In each leg of a folding toy robot, a link must tie the shin to a crank on the torso, so that the hip turns as the knee bends. It runs on a 4.8 mm stud on the shin and a 4.07 mm crank pin that stands 13.5 mm ahead of the stud and 55.5 mm above it, in a slot 3.6 mm wide; a 5 mm hexagonal shaft crosses the link's plane 7 mm ahead of the stud and 48.5 mm above it. The link turns about 57° on the stud and 120° on the pin, carries about 110 N in push or pull when the drive stalls, and 120,000 are needed a year.

A straight link would hit the shaft. Its centre line would pass 4.7 mm from the shaft's axis, and half its 4.6 mm width leaves 2.4 mm, while the hexagon's corners reach 2.9 mm. I bow the link 2.8 mm forward just there.

The bow adds bending: 110 N × 2.8 mm on a section of 3 × 4.6 mm gives 29 MPa, plus 8 MPa direct. Glass-filled nylon, PA6-GF30, takes that and stays stiff, so the two legs keep in step.

A thickness of 3 mm leaves 0.3 mm on each side of the slot. The eyes are 8 and 6.6 mm across, with 0.2 mm of play over the nominal pins and chamfered mouths for assembly. The flat shape is injection moulded with a straight draw, and one mould serves both legs.

CAD program (CadQuery, mm):

```python
"""Thigh link, as the robot stands: -y is ahead and z is up. The shin's stud lies at y = 9, z = 119.5, and x = 0 is the middle of the link's thickness."""

import math
import cadquery as cq

GAP = 0.3  # chamfer at the mouths of the bores
SHIN_PIN, CRANK_PIN = (9, 119.5), (-4.5, 175)  # ends of the thigh link
LINK_T, LINK_W, LINK_PLAY = 3, 4.6, 0.2
KNEE_EYE = (4.8, 8)
CRANK_EYE = (4.1, 6.6)


def polar(at, radius, degrees):
    return at[0] + radius * math.cos(math.radians(degrees)), at[1] + radius * math.sin(math.radians(degrees))


def bearing(a, b):
    """Direction from a to b, in degrees."""
    return math.degrees(math.atan2(b[1] - a[1], b[0] - a[0]))


def strip(line, width):
    """The outline of a band along a line of points."""
    ways = [(cq.Vector(*b) - cq.Vector(*a)).normalized() for a, b in zip(line, line[1:])]
    mitres = [(u + v) * (width / 2 / (1 + u.dot(v))) for u, v in zip([ways[0], *ways], [*ways, ways[-1]])]
    return [(p[0] - s * m.y, p[1] + s * m.x) for s in (1, -1) for p, m in list(zip(line, mitres))[::s]]


def rod(at, d):
    """A round bar through the thickness of the link."""
    return cq.Workplane("YZ").moveTo(*at).circle(d / 2).extrude(LINK_T / 2, both=True)


def flat_link(a, b, bow, eyes):
    """A link from a to b in the plane x = 0, bowed to one side."""
    way = bearing(a, b)
    line = [a, *(polar(polar(a, math.dist(a, b) * share, way), offset, way + 90) for share, offset in bow), b]
    link = cq.Workplane("YZ").polyline(strip(line, LINK_W)).close().extrude(LINK_T / 2, both=True)
    for at, (_, eye) in zip((a, b), eyes):
        link = link.union(rod(at, eye))
    for at, (pin, _) in zip((a, b), eyes):
        link = link.cut(rod(at, pin + LINK_PLAY))
    # only the rims of the bores are full circles
    return link.edges("%CIRCLE").filter(lambda e: e.IsClosed()).chamfer(GAP)


def make_thigh_link():  # from the shin to the torso's crank: it turns the hip as the knee bends
    return flat_link(SHIN_PIN, CRANK_PIN, [(0.45, 0.5), (0.86, 2.8)], (KNEE_EYE, CRANK_EYE))


result = make_thigh_link()
```
